As a wheelchair lift rises, its arms close toward the posts like scissors. Guards inside each post must keep fingers out of that gap from the side.

Datum: lower arm pin; x outward, z up, in mm.

- The post's side walls are 64 apart inside, and the arms between them are 60 wide. The post's rear edge is at x = −28. In front, the flat of the side walls ends at x = 39, where the bend into the front wall begins. From z = 70 up, the post leans 33° back.
- The gap to cover reaches about 130 behind the post, from z = −500 to 185.
- Parts that cross the guard: 30 diameter collars at (0, 0) and (12, −280), a 10 axle at (17, −186), a 16 sleeve at (−22, 122).
- A 30 collar at (−96, 207) must stay clear.
- 5 mm rivets through the post wall at (−33, 148), (24, −152), (24, −467).
- All the pins are in place before the guard goes in, from behind.
- It may be knocked or leaned on, and must not cut.
- Four per lift: 8,000 a year.

Only 2 mm lies between arm and post wall, so the guard is a flat sheet 1.5 mm thick. Polypropylene bends when it is knocked and springs back, has no hard edge and needs no paint. At 8,000 a year a steel-rule die cuts the outline and all the openings in one stroke.

The pins are already there, so round holes would not do. Each opening is a slot that runs out through the front edge, and the sheet slides forward past the pins. The slots are 36 mm wide for the 30 mm collars, 12 mm for the axle and 18 mm for the sleeve.

The sheet is 700 mm tall and reaches x = −165, or 137 mm behind the post. Its top edge at z = 188 passes 4 mm under the upper collar. The corners are rounded, 3 to 12 mm. Three 5 mm holes take the rivets, all through the post's walls, so the rear part stays free to flex.

CAD program (OpenSCAD, mm):

```openscad
// Pinch shield.

$fn = 96;

POST_T = 4;
POST_FRONT = 47;
KINK = 33;
KINK_Z = 70;
RAIL_PIN = [12, -280];
CAM_PIN = [17, -186];
SHIELD_T = 1.5;
SHIELD_RIVETS = [[-33, 148], [24, -152], [24, -467]];
// the 16 sleeve carries a cable sheave: along the post's leaning top, and in from its front bend
ADJUSTER = [-40, -4.5];
SHEAVE_X = -77;
SHEAVE_R = 18;
KINK_AT = [POST_FRONT - 2 * POST_T, KINK_Z];
SHEAVE = KINK_AT
    + SHEAVE_X * [cos(KINK - 90), sin(KINK - 90)]
    + (ADJUSTER[1] - SHEAVE_R) * [-sin(KINK - 90), cos(KINK - 90)];

function xz(c) = [c[0], c[1]];
function unit(v) = v / norm(v);

// A convex plate through corners [x, z, radius].
module outline(corners) {
    n = len(corners);
    hull()
        for (i = [0 : n - 1]) {
            p = xz(corners[i]);
            r = corners[i][2];
            u = unit(xz(corners[(i + n - 1) % n]) - p);
            v = unit(xz(corners[(i + 1) % n]) - p);
            translate(p + r * (u + v) / abs(cross(u, v)))
                circle(r = r);
        }
}

// Round holes.
module holes(d, places) {
    for (p = places)
        translate(p)
            circle(d = d);
}

// A slot of width w that runs from p towards +x, out through the front edge.
module slot(w, p) {
    hull()
        holes(w, [p, p + [80, 0]]);
}

rotate([90, 0, 0])
    linear_extrude(height = SHIELD_T, center = true)
        difference() {
            outline([
                [-124, 188, 3], [-165, -303, 12], [-62, -512, 8],
                [36, -512, 3], [36, 66, 8], [-44, 188, 3]
            ]);
            holes(5, SHIELD_RIVETS);
            for (s = [[36, [0, 0]], [36, RAIL_PIN], [12, CAM_PIN], [18, SHEAVE]])
                slot(s[0], s[1]);
        }
```
